Upper housing of a hydraulic vane motor, which also hangs the motor from a link. Datum: joint face Z = 0, shaft axis, Z up.

- Cam ring, 136 mm: its top lies at Z = 0, and this part holds it round its uppermost 8 mm. Two 5 mm dowels at X = ±59. Eight M10 screws come from below on a 75 mm radius.
- Ring's ramps: 12° to 58° each side of the X axis. Opposite ramps share one oil supply.
- Shaft spigot, 40 mm, up to Z = 34. It takes oil for other equipment at Z = 22.5 and at its top.
- Link pin, 35 mm, along Y at Z = 99. Link ears are 75 mm apart and sweep 31 mm below the pin.
- Four G3/8 hoses arrive from +Y; a gauge port faces −Y.
- Hose guard: M10 screws at X = ±72, Y = −19.
- 24 kN hung; 250 bar.
- 500 a year.

Lug, port block and flange in one piece suit a sand casting. Ductile iron takes pressure and shocks, and machines cleanly.

The lug is 73 mm wide, 1 mm clear of each ear, and bored 39 mm for two bushes. Beside the bore it carries 24 kN on about 2,850 mm²: 8 MPa. Its crown is hollowed to shelter the grease nipple. The shoulder stops at Z = 62, 6 mm under the sweeping ears.

Four kidney ports, 12 wide and 8 deep, lie over the ramps. Two 8 mm diagonal drillings join opposite ones; one climbs over the other, so no cores are needed for them. The hose ports fan out at 30° to give a spanner room.

The spigot runs in a bronze bush in a 44 mm seat. Above it, two seal grooves enclose the oil gallery, and a chamber covers the shaft's end. Bush seat and ring recess are ground in one holding, because the rotor's running gap depends on their being concentric.

The model, in FreeCAD:

```python
"""Rotator head."""

import FreeCAD as App
import Part
from FreeCAD import Vector
from math import asin, atan2, cos, hypot, radians, sin, sqrt, tan

FLANGE_Z = 465
HANG_Z = 730
BUSH_D = 39
G38 = 16.66
PORT_THREAD, PORT_DRILL, PORT_DRILL_D, PORT_FACE_D, PORT_SPOT = 12.5, 15, 15, 22, 10
BODY_R, RIM_CHAMFER, DRAFT, CAST_FILLET = 85, 4, 2, 3
COVER_TOP, STATOR_H = 110, 56
HEAD_AT = COVER_TOP + STATOR_H
STATOR_R = 68
REGISTER = 8
TIE_SCREWS = 8
TIE_SCREW_R = 75
M10_BLIND = [(10, 20.5), (8.5, 23)]  # thread and core hole
DOWEL_D = 5
DOWEL_X = 59
DOWEL_HOLE = 11
DOWEL_TIGHT = DOWEL_D - 0.02
O_RING_R, O_RING_GROOVE, O_RING_DEPTH = 64.4, 3.6, 1.9  # O-ring 126 x 2.5
SPIGOT_D = 40
SEAL_GAP = 0.1
HEAD_FLANGE, SHOULDER, HEAD_HALF, HEAD_FRONT, HEAD_BACK = 21, 62, 55, 50, 44
LUG_R, LUG_W, LUG_PIN = 39, 73, HANG_Z - FLANGE_Z - HEAD_AT
CROWN_W, CROWN_DEPTH = 30, 9  # recess for the grease nipple
PAD_HALF, PAD_Y, GAUGE_Z, GAUGE_FACE = 16, 54, 45, 51
PORT_BLOCK, PORT_BLOCK_FROM, PORT_FACE = 66, 6, 63
HEAD_BUSH_SEAT = (44, 12.5)
CHAMBER_TOP = 39
HEAD_GROOVES = [(47.5, 14.5, 3.3), (58, 20, 5), (47.5, 27.2, 3.3)]  # glide ring, oil gallery, glide ring
KIDNEY_R, KIDNEY_W, KIDNEY_DEPTH, KIDNEY_FROM, KIDNEY_TO = 52, 12, 8, 20, 53
KIDNEY_WAYS = (KIDNEY_FROM, 180 - KIDNEY_TO, 180 + KIDNEY_FROM, -KIDNEY_TO)
TURN_PORTS, JAW_PORTS = [(45, 42), (135, 49.5)], [(75, 39), (105, 39)]  # bearing and height
FEED_D, CROSS_D, CROSS_END = 6, 8, 47.5  # the two cross drillings end at this radius, in the far risers
CROSS_FEEDS = [(3, 225, 45), (2.7, 320, 57)]  # rise at the port's mouth; bearing and height of the end. The second climbs over the first
NEAR_RISER, FAR_RISER = (7, 49.5), (10, 51)  # diameter and radius; the far ones are wide enough for a deburring tool
CLOSE_FEED, OPEN_FEED = (3.8, 28, 22.5), (0, 16, 37)  # rise at the port's mouth; radius and height of the end
GAUGE_FEED = (0, -12, 38.5)  # where its drilling meets the top chamber
GUARD_SCREW = (72, -19)
SIDES = (-1, 1)


def polar(r, angle, centre=(0, 0)):
    return centre[0] + r * cos(radians(angle)), centre[1] + r * sin(radians(angle))


def rounded(corners, plane):
    """A closed outline through corners (x, y, radius), each rounded with its own radius."""
    turns = []
    for before, (x, y, r), after in zip(corners[-1:] + corners[:-1], corners, corners[1:] + corners[:1]):
        here = Vector(x, y, 0)
        a = (Vector(before[0], before[1], 0) - here).normalize()
        b = (Vector(after[0], after[1], 0) - here).normalize()
        half = a.getAngle(b) / 2
        run = r / tan(half)
        middle = here + (a + b).normalize() * (r / sin(half) - r)
        turns.append((here + a * run, middle, here + b * run, r))
    edges = []
    for (start, middle, end, r), following in zip(turns, turns[1:] + turns[:1]):
        if r:
            edges.append(Part.Arc(start, middle, end).toShape())
        edges.append(Part.LineSegment(end, following[0]).toShape())
    outline = Part.Wire(edges)
    outline.Placement = plane
    return outline


def taut(circles, plane):
    """An outline drawn taut round circles (x, y, radius), anticlockwise; radius 0 is a corner."""
    following_circles = circles[1:] + circles[:1]
    spans = []
    for (ax, ay, ar), (bx, by, br) in zip(circles, following_circles):
        way = atan2(by - ay, bx - ax) + asin((ar - br) / hypot(bx - ax, by - ay))
        out = Vector(sin(way), -cos(way), 0)
        spans.append((Vector(ax, ay, 0) + out * ar, Vector(bx, by, 0) + out * br, out))
    edges = []
    for (start, end, out), (following, _, onward), (x, y, r) in zip(spans, spans[1:] + spans[:1], following_circles):
        edges.append(Part.LineSegment(start, end).toShape())
        if r:
            middle = Vector(x, y, 0) + (out + onward).normalize() * r
            edges.append(Part.Arc(end, middle, following).toShape())
    outline = Part.Wire(edges)
    outline.Placement = plane
    return outline


def drafted(centres, r, height):
    """A boss on the flange with draft on its sides; its corners are rounded about the centres."""
    foot = taut([(x, y, r) for x, y in centres], App.Placement(Vector(0, 0, HEAD_FLANGE), App.Rotation()))
    r_top = r - height * tan(radians(DRAFT))
    top = taut([(x, y, r_top) for x, y in centres], App.Placement(Vector(0, 0, HEAD_FLANGE + height), App.Rotation()))
    return Part.makeLoft([foot, top], True, True)


def turned(*points):
    """A round piece about Z, from half its section as (diameter, z)."""
    corners = [Vector(d / 2, 0, z) for d, z in points]
    face = Part.Face(Part.makePolygon(corners + corners[:1]))
    return face.revolve(Vector(0, 0, 0), Vector(0, 0, 1), 360)


def recess(groove, mouth):
    """A groove (diameter, start, width) that opens toward the diameter mouth."""
    d, z, w = groove
    return turned((d, z), (mouth, z), (mouth, z + w), (d, z + w))


def drilled(at, along, *steps):
    """A drilled hole from a point, as steps (diameter, depth); the last ends in the drill's point."""
    points, z = [(0, 0)], 0
    for d, depth in steps:
        points += [(d, z), (d, depth)]
        z = depth
    hole = turned(*points, (0, z + 0.3 * d))
    hole.Placement = App.Placement(Vector(at), App.Rotation(Vector(0, 0, 1), Vector(along)))
    return hole


def oil_port(mouth, way):
    """G3/8 to ISO 228, with its spot face at the mouth and a flat floor."""
    port = turned((0, -PORT_SPOT), (PORT_FACE_D, -PORT_SPOT), (PORT_FACE_D, 0), (G38, 0), (G38, PORT_THREAD), (PORT_DRILL_D, PORT_THREAD),
                  (PORT_DRILL_D, PORT_DRILL), (0, PORT_DRILL))
    port.Placement = App.Placement(mouth, App.Rotation(Vector(0, 0, 1), way))
    return port


def tie_screw_places():
    return [polar(TIE_SCREW_R, k * 360 / TIE_SCREWS) for k in range(TIE_SCREWS)]


def face_groove(z):
    return turned((2 * O_RING_R - O_RING_GROOVE, z), (2 * O_RING_R + O_RING_GROOVE, z),
                  (2 * O_RING_R + O_RING_GROOVE, z + O_RING_DEPTH), (2 * O_RING_R - O_RING_GROOVE, z + O_RING_DEPTH))


def register(side):
    """The recess for the stator ring, from its mouth to the joint face; side is the way that it opens."""
    return [(2 * STATOR_R + 1, side * REGISTER), (2 * STATOR_R, side * (REGISTER - 0.5)), (2 * STATOR_R, 0)]


def blended(flange, boss):
    """A boss that stands on a flange, with a cast fillet round its foot."""
    casting = flange.fuse(boss).removeSplitter()
    foot = []
    for e in casting.Edges:
        if abs(e.CenterOfMass.z - HEAD_FLANGE) < 0.01:
            middle = e.valueAt((e.FirstParameter + e.LastParameter) / 2)
            if boss.distToShape(Part.Vertex(middle))[0] < 0.01:
                foot.append(e)
    return casting.makeFillet(CAST_FILLET, foot)


def head_casting():
    """The head as it is poured, with its rim chamfered."""
    lean, top = tan(radians(DRAFT)), LUG_PIN + LUG_R
    side, crown = LUG_W / 2, top - CROWN_DEPTH
    half, fan = HEAD_HALF + 2, JAW_PORTS[0][0] - TURN_PORTS[0][0]
    flange = turned((0, -REGISTER), (2 * (BODY_R - RIM_CHAMFER), -REGISTER), (2 * BODY_R, RIM_CHAMFER - REGISTER),
                    (2 * BODY_R, HEAD_FLANGE - 1), (2 * (BODY_R - 1), HEAD_FLANGE), (0, HEAD_FLANGE))
    # lug with the block under it: the front view, trimmed to the side view
    front_plane = App.Placement(Vector(0, -BODY_R, 0), App.Rotation(Vector(1, 0, 0), 90))
    side_plane = App.Placement(Vector(-BODY_R, 0, 0), App.Rotation(Vector(1, 1, 1), 120))
    front_view = taut([(-HEAD_HALF, HEAD_FLANGE, 0), (HEAD_HALF, HEAD_FLANGE, 0), (0, LUG_PIN, LUG_R)], front_plane)
    side_view = rounded([(-HEAD_FRONT, HEAD_FLANGE, 0), (HEAD_BACK, HEAD_FLANGE, 0), (HEAD_BACK - lean * (SHOULDER - HEAD_FLANGE), SHOULDER, 0),
                         (side, SHOULDER, 0), (side, top + 1, 0),
                         (CROWN_W / 2 + 5, top + 1, 0), (CROWN_W / 2, crown, 4), (-CROWN_W / 2, crown, 4), (-CROWN_W / 2 - 5, top + 1, 0),
                         (-side, top + 1, 0), (-side, SHOULDER, 0), (lean * (SHOULDER - HEAD_FLANGE) - HEAD_FRONT, SHOULDER, 3)], side_plane)
    lug = Part.Face(front_view).extrude(Vector(0, 2 * BODY_R, 0))
    lug = lug.common(Part.Face(side_view).extrude(Vector(2 * BODY_R, 0, 0)))
    # pad for the gauge plug
    r = 4
    x, front, back = PAD_HALF - r, r - PAD_Y, 16 - r - PAD_Y
    pad = drafted([(-x, front), (x, front), (x, back), (-x, back)], r, SHOULDER - HEAD_FLANGE - 3)
    # block for the four ports
    r = 5
    flank = [(half - r, PORT_BLOCK_FROM + r), (half - r, (PORT_BLOCK - r) * sqrt(2) - (half - r))]
    back = [polar((PORT_BLOCK - r) / cos(radians(fan / 2)), 90 + k * fan) for k in (-1, 0, 1)]
    block = drafted(flank + back + [(-x, y) for x, y in flank[::-1]], r, SHOULDER - HEAD_FLANGE)
    casting = blended(flange, lug)
    for boss in (pad, block):
        casting = casting.fuse(blended(flange, boss)).removeSplitter()
    return casting


def head_ports():
    """Mouth and inward direction of the four ports: turn left, turn right, close, open."""
    return [(Vector(*polar(PORT_FACE, way), z), Vector(*polar(-1, way), 0)) for way, z in TURN_PORTS + JAW_PORTS]


GAUGE_PORT = (Vector(0, -GAUGE_FACE, GAUGE_Z), Vector(0, 1, 0))
HEAD_BORE = [*register(-1), (HEAD_BUSH_SEAT[0] + 1, 0), (HEAD_BUSH_SEAT[0], 0.5), HEAD_BUSH_SEAT, (SPIGOT_D + 1, HEAD_BUSH_SEAT[1]),
             (SPIGOT_D + 2 * SEAL_GAP, HEAD_BUSH_SEAT[1] + 0.5), (SPIGOT_D + 2 * SEAL_GAP, CHAMBER_TOP)]
GUARD_HOLES = [(side * GUARD_SCREW[0], GUARD_SCREW[1], HEAD_FLANGE) for side in SIDES]


def head_drillings():
    """Oil ways that go on from the ports: start, end and diameter."""
    ways = [(Vector(*polar(PORT_FACE, way), z + rise), Vector(*polar(CROSS_END, far), end), CROSS_D) for (way, z), (rise, far, end) in zip(TURN_PORTS, CROSS_FEEDS)]
    ways += [(Vector(*polar(PORT_FACE, way), z + rise), Vector(*polar(r, way), end), FEED_D) for (way, z), (rise, r, end) in zip(JAW_PORTS, (CLOSE_FEED, OPEN_FEED))]
    return ways + [(GAUGE_PORT[0], Vector(*GAUGE_FEED), 3)]


def head_risers():
    """From each kidney up to its port or cross drilling: diameter, place and height."""
    near = [(NEAR_RISER[0], polar(NEAR_RISER[1], way), z + rise) for (way, z), (rise, _, _) in zip(TURN_PORTS, CROSS_FEEDS)]
    return near + [(FAR_RISER[0], polar(FAR_RISER[1], way), z) for _, way, z in CROSS_FEEDS]


def kidney(start):
    """A curved slot with round ends, up from the joint face."""
    end = start + KIDNEY_TO - KIDNEY_FROM
    middle = (start + end) / 2
    inner, outer = KIDNEY_R - KIDNEY_W / 2, KIDNEY_R + KIDNEY_W / 2
    a, b = Vector(*polar(outer, start), 0), Vector(*polar(outer, end), 0)
    c, d = Vector(*polar(inner, end), 0), Vector(*polar(inner, start), 0)
    end_cap = Vector(*polar(KIDNEY_W / 2, end + 90, polar(KIDNEY_R, end)), 0)
    start_cap = Vector(*polar(KIDNEY_W / 2, start - 90, polar(KIDNEY_R, start)), 0)
    outline = Part.Wire([Part.Arc(a, Vector(*polar(outer, middle), 0), b).toShape(),
                         Part.Arc(b, end_cap, c).toShape(),
                         Part.Arc(c, Vector(*polar(inner, middle), 0), d).toShape(),
                         Part.Arc(d, start_cap, a).toShape()])
    return Part.Face(outline).extrude(Vector(0, 0, KIDNEY_DEPTH))


# recess for the ring and bore for the spigot, with its bush seat, seal grooves and oil gallery
cuts = [turned((0, -REGISTER), *HEAD_BORE, (0, CHAMBER_TOP))]
for groove in HEAD_GROOVES:
    cuts.append(recess(groove, SPIGOT_D - 2))
cuts.append(face_groove(0))
# a kidney port over each ramp of the stator; opposite ones are joined across the top
for start in KIDNEY_WAYS:
    cuts.append(kidney(start))
for d, at, height in head_risers():
    cuts.append(drilled((*at, 0), (0, 0, 1), (d, height)))
for mouth, way in head_ports() + [GAUGE_PORT]:
    cuts.append(oil_port(mouth, way))
for start, end, d in head_drillings():
    cuts.append(drilled(start, end - start, (d, (end - start).Length)))
for side in SIDES:
    cuts.append(drilled((side * DOWEL_X, 0, 0), (0, 0, 1), (DOWEL_TIGHT, DOWEL_HOLE), (DOWEL_D - 0.2, DOWEL_HOLE + 1)))
for x, y in tie_screw_places():
    cuts.append(drilled((x, y, -REGISTER), (0, 0, 1), *M10_BLIND))
for at in GUARD_HOLES:
    cuts.append(drilled(at, (0, 0, -1), *M10_BLIND))
cuts.append(Part.makeCylinder(BUSH_D / 2, 2 * BODY_R, Vector(0, -BODY_R, LUG_PIN), Vector(0, 1, 0)))
cuts.append(Part.makeCylinder(4, LUG_R, Vector(0, 0, LUG_PIN)))  # M8 for the grease nipple

head = head_casting()
for tool in cuts:
    head = head.cut(tool)

result = head.removeSplitter()
Part.show(result)
```
